A quick gas coupling seals a 6.35 mm tube with an O-ring of 1.78 mm cord. Something must carry the nut's push to the ring. Measure from the body's mouth, positive into the body.

- The ring's seat is 10 mm in diameter for 2.4 mm, then narrows in a cone at 30° to the axis.
- The nut has a floor 2.5 mm thick with a 10.1 mm bore, and an 11.8 mm space above it.
- With the nut finger-tight, the floor's inner face is at -3.2 mm. The nut may advance 0.2 mm more, and then metal must stop it.
- With the nut slackened 1 1/2 turns (1.36 mm), the part must still guard the ring's seat.
- The coupling is taken apart for every cleaning, so wrong assembly should be impossible.
- 160 a year.

Because the coupling is opened so often, both ends are made alike: there is no wrong way up. One nose presses the ring, and the other lies in the nut's bore and centres the sleeve.

Each nose is 9.9 mm in diameter and 2.5 mm long. Finger-tight, it reaches 2.3 mm into the seat, and about 0.9 mm remains there with the nut slackened 1 1/2 turns. The 0.3 mm chamfers let its end run 0.1 mm into the cone at the final stop.

The flange between them is 11.4 mm in diameter and 3 mm thick. It takes the push from the nut's floor and meets the body's mouth after the last 0.2 mm, so the ring cannot be crushed further.

A 6.6 mm bore clears the tube and leaves a nose wall of 1.65 mm, nearly the cord's width. The sleeve is turned from 316L bar, 8 mm long.

The part in CadQuery (millimetres):

```python
"""Sleeve. Both ends are alike, so it fits either way up: one nose presses the O-ring into the body's cone, the other lies in the nut.

z = 0 is the end of the nose in the nut, 5.7 mm outside the body's mouth when finger-tight; z rises into the body.
"""

import cadquery as cq

SLIP_D = 6.6
SLEEVE_D, FLANGE_L, NOSE_D, NOSE_L, NOSE_LEAD = 11.4, 3, 9.9, 2.5, 0.3  # a nose stays in its seat with the nut slack
SLEEVE_L = FLANGE_L + 2 * NOSE_L

flange = (
    cq.Workplane("XY", origin=(0, 0, NOSE_L))
    .circle(SLEEVE_D / 2)
    .circle(NOSE_D / 2)
    .extrude(FLANGE_L)
)

sleeve = (
    cq.Workplane("XY")
    .circle(NOSE_D / 2)
    .circle(SLIP_D / 2)
    .extrude(SLEEVE_L)
    .edges("%CIRCLE")
    .chamfer(NOSE_LEAD)
    .union(flange)
)

result = sleeve
```
